Design the frame that holds a lift-off food tray on a robot's two arms and carries a sensor bar below its front edge. One per robot, 100 a year. Food gets spilt on it.

Origin: the tray's centre, at the height of the arms' spacers. The spacers take M6 screws at x ±203, 12.5 mm ahead and 132.5 mm behind.

The tray's well is 490 x 285 mm at the rim and narrows by 6 mm a side to its floor, 10 mm lower. That floor sits on 4 mm rubber pads. The pads are 30 mm wide, at x 0 and ±203. Tray, cover and food weigh 12 kg.

The bar is an open-topped box, 448 mm wide and 32.5 mm deep, that hangs from height 0. The inside of its front is 141.3 mm ahead, with M3 screws at x 0 and ±122, 8.5 mm down. Its floor has 5.5 mm holes at x ±40 and ±74, 89.5 mm ahead. Sensors fill its front at x ±67 and ±202.

A shallow pan suits a tray that must drop in and lift out. It is laser-cut from 2 mm 5052 aluminium, which resists spills and folds well, and the short ends are bent first.

Inside it measures 492 x 287 mm. The lips are 13 mm high and reach 7 mm up the tray's sloping sides, with almost 3 mm of play there, and stay below its rim. The corners are open, so spills drain there.

The outer pads lie on the line of the arm screws, so most of the weight goes straight into the arms. The floor between mainly steadies the middle pad, and two windows of 110 x 160 mm lighten it.

The front lip is left out over 300 mm. There, three tabs, 28 mm wide, fold down behind the bar's face, between the sensors. Each has a clinched M3 nut for the face screws. Four 5 mm holes take clinched studs that hold up the bar's floor.

Beside the tabs the floor runs on over the bar's front edge, flush with the outside of its face. If it stopped at the roots of the tabs, it would end 12 mm short of the bar's face, and what runs off it would fall among the sensors. Only 2 mm slits are left beside the tabs and at the lip's ends, so that both can be bent. Once the bar is on, sealant must close these slits and the joint along the bar's front edge, also where the tabs bend down behind it.

The model, in CadQuery:

```python
"""Tray carrier. Its lips locate the tray, and the face of the sensor bar is screwed to its three tabs.

The brief's origin lies at (0, -312.5, 936.5) here, and ahead is -y.
"""

import cadquery as cq

ARM_X = 203
TRAY_Y = -312.5
TRAY_Z = 942.5
TRAY_WELL = (490, 285)
PAD_T = 4
CARRIER_T, CARRIER_LIP, CARRIER_PLAY, CARRIER_NOTCH, CARRIER_WINDOW, CARRIER_WINDOW_AT = 2, 13, 1, 300, (110, 160), (105, -285)
CARRIER_TOP = TRAY_Z - PAD_T
CARRIER_Z = CARRIER_TOP - CARRIER_T
TRAY_SCREW_YS = (-180, -325)
BAR_FRONT = -455
BAR_T = 1.2
BAR_SCREW_Z, BAR_SCREW_XS, BAR_STUD_XS, BAR_STUD_Y = 928, (-122, 0, 122), (-74, -40, 40, 74), -402
BAR_TAB_W, BAR_TAB_ROOT, BAR_TAB_SLIT = 28, 12, 2  # the slits are sealed once the bar is on
CLEAR = {3: 3.4, 3.5: 4, 4: 4.5, 5: 5.5, 6: 6.6}  # clearance holes
SIDES = (1, -1)


def pair(x, y):
    return [(x, y), (-x, y)]


TRAY_SCREW_XY = [(s * ARM_X, y) for s in SIDES for y in TRAY_SCREW_YS]


def zone(x, y, z=(0, 1700)):
    return cq.Workplane("XY", origin=(x[0], y[0], z[0])).box(x[1] - x[0], y[1] - y[0], z[1] - z[0], centered=False)


def channel(span, length, height, t):
    """A floor with two walls folded up along y; the inside radius is one thickness."""
    centered = (True, True, False)
    outside = cq.Workplane("XY").box(span, length, height, centered=centered).edges("|Y and <Z").fillet(2 * t)
    inside = (
        cq.Workplane("XY", origin=(0, 0, t))
        .box(span - 2 * t, length + 2 * t, height, centered=centered)
        .edges("|Y and <Z")
        .fillet(t)
    )
    return outside.cut(inside)


def pan(width, depth, height, t, y, z):
    """A floor with four walls folded up; outside sizes."""
    sides = channel(width, depth - 4 * t, height, t)
    ends = channel(depth, width - 4 * t, height, t).rotate((0, 0, 0), (0, 0, 1), 90)
    return sides.union(ends).translate((0, y, z))


def tab(x):
    """A tab folded down from the floor, against the face of the bar."""
    t, end = CARRIER_T, BAR_SCREW_Z - 7
    return (
        cq.Workplane("YZ", origin=(x, 0, 0))
        .moveTo(TAB_FACE, end)
        .lineTo(TAB_FACE, CARRIER_TOP - 2 * t)
        .tangentArcPoint((2 * t, 2 * t))
        .lineTo(root, CARRIER_TOP)
        .lineTo(root, CARRIER_Z)
        .lineTo(TAB_FACE + 2 * t, CARRIER_Z)
        .tangentArcPoint((-t, -t))
        .lineTo(TAB_FACE + t, end)
        .close()
        .extrude(BAR_TAB_W / 2, both=True)
    )


CLINCH_HOLE = {3: 4.2, 6: 8.7}
TAB_FACE = BAR_FRONT + BAR_T

width, depth = (v + 2 * (CARRIER_PLAY + CARRIER_T) for v in TRAY_WELL)
root = TAB_FACE + BAR_TAB_ROOT

carrier = pan(width, depth, CARRIER_LIP, CARRIER_T, TRAY_Y, CARRIER_Z)
carrier = carrier.cut(zone((-CARRIER_NOTCH / 2, CARRIER_NOTCH / 2), (TRAY_Y - depth, root)))
apron, gap = CARRIER_NOTCH / 2 - BAR_TAB_SLIT, BAR_TAB_W / 2 + BAR_TAB_SLIT
carrier = carrier.union(zone((-apron, apron), (BAR_FRONT, root), (CARRIER_Z, CARRIER_TOP)))  # leads spills over the bar's front edge
for x in BAR_SCREW_XS:
    carrier = carrier.cut(zone((x - gap, x + gap), (TRAY_Y - depth, root))).union(tab(x))

floor = cq.Workplane("XY", origin=(0, 0, CARRIER_Z))
windows = floor.pushPoints(pair(*CARRIER_WINDOW_AT)).rect(*CARRIER_WINDOW).extrude(CARRIER_T).edges("|Z").fillet(20)
tray_holes = floor.pushPoints(TRAY_SCREW_XY).circle(CLEAR[6] / 2).extrude(CARRIER_T)
stud_holes = floor.pushPoints([(x, BAR_STUD_Y) for x in BAR_STUD_XS]).circle(5 / 2).extrude(CARRIER_T)
tab_holes = (
    cq.Workplane("XZ", origin=(0, TAB_FACE, 0))
    .pushPoints([(x, BAR_SCREW_Z) for x in BAR_SCREW_XS])
    .circle(CLINCH_HOLE[3] / 2)
    .extrude(-CARRIER_T)
)

result = carrier.cut(windows).cut(tray_holes).cut(stud_holes).cut(tab_holes)
```
